A lifting column has four upright guide rods, 30 h6, between a lower and an upper plate. Each rod end stands on the floor of a 38 mm H7 recess, 8 mm deep, and is pulled down on it by a central screw or stud. At its upper end the rod tapers to 29 mm over the last 2 mm. We need a collar for each end that centres the rod in the recess and steadies it against bending, up to 200 N m at a rod.

Round each recess the plate has four M6 threads on a 60 mm circle. Measured from the plate's face, the moving carriage comes as near as 65.5 mm. On two of the upper collars a 30 mm thick polyurethane buffer lies in that space, against the collar's end. The collar must never keep the rod from seating. The place is dry and dusty. Eight go into each machine, 160 a year.

The rod must seat on the recess floor and the collar must not. So the spigot is 7.5 mm long in the 8 mm recess. It measures 37.97 mm in the 38 mm bore, and the rod has a bore of 30.03 mm.

A long bore resists bending best. With the 30 mm buffer in place, 35.5 mm remain above the plate, and the collar takes 32 mm. Less the lead-ins, the rod is held over 38.5 mm at its lower end, and over 37.5 mm at its upper end, where the taper takes 1 mm more. At 200 N m the peak pressure is 6 x 200,000 / (30 x 37.5²) = 28 MPa, which suits 6061 aluminium.

The foot is a 56 mm square, 10 mm thick, with the four screws in its corners. The boss above it is 44 mm across, so a 10 mm screw head clears it by 3 mm.

It is milled from a block. Spigot, face and bore are cut in one set-up, because their alignment sets the rod's; the boss follows in a second.

The model, in OpenSCAD:

```openscad
// Rod collar.

$fn = 96;
eps = 0.01;

CLEAR_M6 = 6.6;
LEAD_IN = 0.5;
ROD_D = 30;
ROD_SOCKET = 8;
ROD_PLAY = 0.03;
COLLAR_SPIGOT_D = 38;
COLLAR_W = 56;
COLLAR_R = 8;
COLLAR_T = 10;
COLLAR_D = 44;
COLLAR_H = 32;
COLLAR_PCD = 60;

spigot = COLLAR_SPIGOT_D - ROD_PLAY;
foot = LEAD_IN - ROD_SOCKET;
bore = ROD_D + ROD_PLAY;

module circle_of(pcd, count, start = 0) {
    for (k = [0 : count - 1])
        rotate(start + 360 * k / count)
            translate([pcd / 2, 0, 0])
                children();
}

// A through hole, down from z = 0.
module hole(d, depth) {
    translate([0, 0, -depth - eps])
        cylinder(d = d, h = depth + 2 * eps);
}

// A 90 degree countersink from diameter top down to d.
module sink(d, top) {
    depth = (top - d) / 2;
    translate([0, 0, -depth - eps])
        cylinder(r1 = d / 2 - eps, r2 = top / 2 + eps, h = depth + 2 * eps);
}

// A fitted bore with its lead-in.
module seat(d, depth) {
    hole(d, depth);
    sink(d, d + 2 * LEAD_IN);
}

difference() {
    union() {
        linear_extrude(COLLAR_T)
            offset(r = COLLAR_R)
                square(COLLAR_W - 2 * COLLAR_R, center = true);
        cylinder(d = COLLAR_D, h = COLLAR_H);
        translate([0, 0, foot])
            cylinder(d = spigot, h = -foot + eps);
    }
    translate([0, 0, COLLAR_H])
        seat(bore, COLLAR_H - foot);
    translate([0, 0, foot])
        mirror([0, 0, 1])
            sink(bore, bore + 2 * LEAD_IN);
    translate([0, 0, COLLAR_T])
        circle_of(COLLAR_PCD, 4, 45)
            hole(CLEAR_M6, COLLAR_T);
}
```
